This is the first segment of a prosthetic finger, and forty are made a year. Its datum is the knuckle's axis. A motor's output face lies 8.7 mm to one side, with two M2 threads at 3 mm radius and two 2 mm dowel holes at 3.2 mm, square to them; it gives 2.4 N m at peak over 100 degrees. Opposite, a 2 mm pin turns in the knuckle, whose end face is at 7.0 mm. The knuckle between is 17.8 mm across. The next joint is 42 mm on: a 2 mm axle in a fork that is open from 6.1 mm on the motor's side to 7.1 mm on the other. A 1.5 mm link passes at 5.5 to 7.0 mm, and its 3 mm pin swings round that axle at 4.5 mm radius, on the palm side, from 49 to 149 degrees off straight ahead. A second link, 1.2 mm thick, starts on a 2 mm stud, 3.6 mm beyond the axle and 1.8 mm toward the back, on the motor's side. Fingers stand 21.5 mm apart.

The segment is a fork at the knuckle and a tongue at the next joint, joined by a 2.4 mm back and two sides. Milling it from 7075 leaves the palm side open, so cutter and long link both get in.

The driven cheek lies outside the output face and is 1.9 mm thick. It slopes back to the finger's width between 13 and 19 mm, past the round knuckle. Two dowels take the torque, 2.4 / 0.0064 = 375 N each, which presses on the cheek with 375 / (2 × 1.9), about 100 MPa. The screws only hold it on. The other cheek keeps the pivot pin.

The tongue is 10.1 mm wide, with a link on each side. It is cut away where the 3 mm pin swings. A pad of 4.6 mm carries the axle across the long link's gap, so the axle does not bend there. The stud's hole is reamed 6.7 mm deep. Two holes of 1.5 mm in the side let oil reach the link.

The model, in FreeCAD:

```python
"""Proximal phalanx."""

import math
import FreeCAD as App
import Part
from FreeCAD import Vector


def polar(r, angle):
    return r * math.cos(math.radians(angle)), r * math.sin(math.radians(angle))


RUN = 0.04  # a pin under the hole that turns on it
FLOAT = 0.2  # room between the tongue and the link's pin that swings past it
CLEAR = {1.6: 1.8, 2: 2.2, 2.5: 2.7, 3: 3.2, 4: 4.3}  # ISO 273, fine; medium for M1.6
MINI_SCREW = 3
MINI_DOWEL = 3.2
PIN = 2
LONG_LINK_T = 1.5
LINK_PIN = 3
PIVOT_PAD, PIVOT_PAD_OFF = 4.6, 0.8  # carries an axle across the gap in which a link runs, set off to the side away from the link
RELIEF_R, RELIEF_SWING = 1.6, 108  # where a link's pin swings through a tongue
LENGTH, HALF, GAP, BACK = 42, 8.7, (-7.1, 7.1), 8
TONGUE, END, START, FACE = (-4.7, 5.4), 6.8, 7.6, -8.7
DRIVEN_CHEEK, FLARE = 1.9, (10.4, 13, 19)  # on a drive's output; a finger's is set out round the knuckle: end of its hollow, start and end of its slope
CHEEK_R, CHEEK_END, BELLY, ROOF, ROUND = 6.9, 7.2, -4.5, 2.4, 4.5
FIRST_LINK, SECOND_LINK = (4.5, 33, 4.5, 46, 41.6), (4, 27, 4.5, 46, 26.6)
X = Vector(1, 0, 0)


def across_x(x):
    """Plane with coordinates (y, z)."""
    return lambda u, v: Vector(x, u, v)


def across_y(y):
    """Plane with coordinates (x, z)."""
    return lambda u, v: Vector(u, y, v)


def across_z(z):
    return lambda u, v: Vector(u, v, z)


def outline(plane, points):
    """A closed face through points (u, v), or (u, v, corner radius)."""
    corners = []
    for i, (u, v, *radius) in enumerate(points):
        at = plane(u, v)
        if radius:
            r = radius[0]
            a = (plane(*points[i - 1][:2]) - at).normalize()
            b = (plane(*points[(i + 1) % len(points)][:2]) - at).normalize()
            half_angle = a.getAngle(b) / 2
            reach = r / math.tan(half_angle)
            middle = at + (a + b).normalize() * (r / math.sin(half_angle) - r)
            corners.append((at + a * reach, middle, at + b * reach))
        else:
            corners.append((at,))
    edges = []
    for corner, following in zip(corners, corners[1:] + corners[:1]):
        if len(corner) == 3:
            edges.append(Part.Arc(*corner).toShape())
        edges.append(Part.makeLine(corner[-1], following[0]))
    return Part.Face(Part.Wire(edges))


def drill(at, out, dia, depth):
    return Part.makeCylinder(dia / 2, depth, at, out * -1)


def ream(at, out, dia, depth):
    """A blind hole for a pin, with its pilot hole a little deeper."""
    return [drill(at, out, dia, depth), drill(at, out, dia - 0.2, depth + 0.6)]


def countersink(at, out, size, depth):
    """Clearance hole and seat for an ISO 10642 head."""
    return [drill(at, out, CLEAR[size], depth),
            Part.makeCone(1.12 * size, size / 2, 0.62 * size, at, out * -1)]


def cross_hole(y, z, x0, x1, dia):
    return drill(Vector(x1, y, z), X, dia, x1 - x0)


def stud_at(link):
    """(y, z) of the pin on which a link starts, on the back of its joint."""
    return polar(link[0], link[1])[::-1]


def digit_section(z=-10, belly=-20):
    return outline(across_z(z), [(-HALF, belly), (HALF, belly), (HALF, BACK, ROUND), (-HALF, BACK, ROUND)])


def fork(end, back_end):
    """Two cheeks as far as end, joined by a back, with the gap under it as far as back_end."""
    knuckle = Part.makeCylinder(CHEEK_R, 2 * HALF, Vector(-HALF, 0, 0), X)
    block = outline(across_x(-HALF), [(BELLY, 0), (CHEEK_R, 0), (CHEEK_R, START), (BACK, START), (BACK, end), (BELLY, end)])
    gap = outline(across_x(GAP[0]), [(-20, -20), (20, -20), (20, START), (BACK - ROOF, START), (BACK - ROOF, back_end), (-20, back_end)])
    body = knuckle.fuse(block.extrude(X * (2 * HALF))).removeSplitter()
    return body.cut(gap.extrude(X * (GAP[1] - GAP[0])))


def driven_end():
    """Two screws and two dowels into a small drive's output, and a pivot pin opposite."""
    holes = []
    for side in (1, -1):
        holes += countersink(Vector(FACE - DRIVEN_CHEEK, 0, side * MINI_SCREW), Vector(-1, 0, 0), 2, 3)
        holes.append(cross_hole(side * MINI_DOWEL, 0, FACE - DRIVEN_CHEEK, 0, PIN))
    holes.append(cross_hole(0, 0, 0, HALF, PIN))
    return holes


def tongue(link, pin):
    """The round end that lies in the next phalanx's fork, cut away where the pin of that phalanx's link swings."""
    root, start = LENGTH - 5.4, 90 + link[3]
    middle, stop = start + RELIEF_SWING / 2, start + RELIEF_SWING
    inner = link[2] - pin / 2 - FLOAT
    reach = inner + RELIEF_R
    width = X * (TONGUE[1] - TONGUE[0])
    plane = across_x(TONGUE[0])

    def point(r, angle, off=0, turn=0):
        y, z = polar(r, angle)
        dy, dz = polar(off, turn)
        return plane(y + dy, LENGTH + z + dz)

    first = point(reach, start, RELIEF_R, start - 90)
    last = point(reach, stop, RELIEF_R, stop + 90)
    sides = Part.makePolygon([last, point(12, stop, RELIEF_R, stop + 90), point(12, middle),
                              point(12, start, RELIEF_R, start - 90), first])
    relief = Part.Face(Part.Wire([
        Part.Arc(point(inner, start), point(inner, middle), point(inner, stop)).toShape(),
        Part.Arc(point(inner, stop), point(reach, stop, RELIEF_R, stop + 135), last).toShape(),
        *sides.Edges,
        Part.Arc(first, point(reach, start, RELIEF_R, start - 135), point(inner, start)).toShape(),
    ]))

    tip = Part.Face(Part.Wire([
        Part.Arc(point(END, 0), point(END, 90), point(END, 180)).toShape(),
        Part.makeLine(point(END, 180), point(END, 0)),
    ]))
    side = outline(plane, [(BELLY, root), (BACK - ROOF, root), (BACK - ROOF, LENGTH - CHEEK_END), (BACK, LENGTH - CHEEK_END),
                           (BACK, LENGTH - 1), (END - 1, LENGTH + 1), (BELLY, LENGTH)])
    body = tip.extrude(width).fuse(side.extrude(width)).removeSplitter()
    return body.cut(relief.extrude(width))


def make_proximal_phalanx():
    hollow, slope, end = FLARE
    outside = FACE - DRIVEN_CHEEK

    cheek = Part.makeCylinder(CHEEK_R, DRIVEN_CHEEK, Vector(outside, 0, 0), X)
    flank = outline(across_x(outside), [(BELLY, 0), (CHEEK_R, 0), (BACK - ROUND, slope), (BACK - ROUND, end), (BELLY, end)])
    cheek = cheek.fuse(flank.extrude(X * DRIVEN_CHEEK)).removeSplitter()
    wedge = outline(across_y(BACK), [(outside, slope), (FACE, end), (outside, end)])
    cheek = cheek.cut(wedge.extrude(Vector(0, -20, 0)))

    phalanx = fork(LENGTH - CHEEK_END, LENGTH)
    phalanx = phalanx.fuse(tongue(FIRST_LINK, LINK_PIN)).removeSplitter()
    pad = Part.makeCylinder(PIVOT_PAD / 2, LONG_LINK_T + 0.1, Vector(TONGUE[1], PIVOT_PAD_OFF, LENGTH), X)
    phalanx = phalanx.fuse(pad)
    rib = [(4.6, LENGTH - 4), (4.6, LENGTH - 5.4), (2.8, LENGTH - 5.4, RELIEF_R), (2.8, LENGTH - 13, 2.5)]  # ties the tongue to the back
    rib += [(-x, *more) for x, *more in reversed(rib)]
    phalanx = phalanx.fuse(outline(across_y(BACK - ROOF), rib).extrude(Vector(0, -ROOF, 0))).removeSplitter()
    phalanx = phalanx.common(digit_section().extrude(Vector(0, 0, 70)))

    phalanx = phalanx.cut(Part.makeBox(-FACE, 20, START + 10, Vector(FACE, BACK - 20, -10)))
    recess = outline(across_y(BACK - ROOF), [(FACE, -10), (0, -10), (0, hollow), (FACE, hollow, RELIEF_R)])
    phalanx = phalanx.cut(recess.extrude(Vector(0, -20, 0)))
    phalanx = phalanx.fuse(cheek).removeSplitter()

    holes = driven_end()
    holes.append(cross_hole(0, LENGTH, -HALF, HALF, PIN + RUN))
    y, z = stud_at(SECOND_LINK)
    holes += ream(Vector(TONGUE[0], y, LENGTH + z), Vector(-1, 0, 0), PIN, 6.7)
    for z in (hollow, LENGTH / 2):
        holes.append(cross_hole(0.5, z, 0, HALF, 1.5))  # for oiling the link
    for hole in holes:
        phalanx = phalanx.cut(hole)
    return phalanx


result = make_proximal_phalanx()
Part.show(result)
```
